One piece, used twice in each machine (80 a year), joins gas lines in a vacuum coating system. Three valves stand in a row at 70 mm pitch, and each has a tube toward the header. A fourth tube leaves on the opposite side, in line with the middle valve. All four are 6.35 mm outside with a 4.6 mm bore, square cut, and are joined to it for good, vacuum tight. They must stand square to the header, because they end in rigid face seals.

In one place both ends of the header are closed; in the other, one end takes a feed tube through an adapter. Plugs and adapter have 6.6 mm spigots and a 12.7 mm outside diameter. How far the tubes' ends stand from the header's axis is yours to set. The gas is nitrogen at up to 2 bar or precursor vapour, trimethylaluminium among them, at up to 200 °C and under vacuum.

Square tubes are the hard part: on a round pipe a tube's end has no flat to stand on. I therefore start from thick-walled 316L tube, 12.7 mm outside with a 6.7 mm bore, and use its 3 mm wall to hold sockets. 316L welds cleanly and bears the vapours.

Each branch has a 4.6 mm hole into the bore and a 6.4 mm socket with a flat floor, 4 mm from the axis. The floor's rim is 0.9 mm wide, about the tube's own wall, so the tube stands square on it and the bore runs on without a step. The socket is 2.35 mm deep along the header and about 1.5 mm at its sides, enough to hold the tube for welding.

Three sockets lie at 70 mm pitch and one opposite the middle. The piece is sawn to 170 mm. Its open ends take either plug or adapter, so one piece serves both places.

The model, in CadQuery:

```python
"""Header. Along x: three branches toward -z and one toward +z. Each tube stands square on the flat floor of its socket."""

import cadquery as cq

GAS_BORE = 4.6
SOCKET_D = 6.4
HEADER_D = 12.7
HEADER_BORE = 6.7
HEADER_L = 170
HEADER_SEAT = 4
LINE_PITCH = 70


def drill(d, depth, way, start, points):
    """Rods along z that begin at the distance start from the header's axis, toward +z (way = 1) or -z (way = -1)."""
    return (
        cq.Workplane("XY", origin=(0, 0, way * start))
        .pushPoints(points)
        .circle(d / 2)
        .extrude(way * depth)
    )


HEADER_BRANCHES = [(1, [(0, 0)]), (-1, [(k * LINE_PITCH, 0) for k in (-1, 0, 1)])]

header = (
    cq.Workplane("YZ", origin=(-HEADER_L / 2, 0, 0))
    .circle(HEADER_D / 2)
    .circle(HEADER_BORE / 2)
    .extrude(HEADER_L)
)
for way, roots in HEADER_BRANCHES:
    header = header.cut(drill(GAS_BORE, HEADER_D, way, 0, roots))
    header = header.cut(drill(SOCKET_D, HEADER_D, way, HEADER_SEAT, roots))

result = header
```
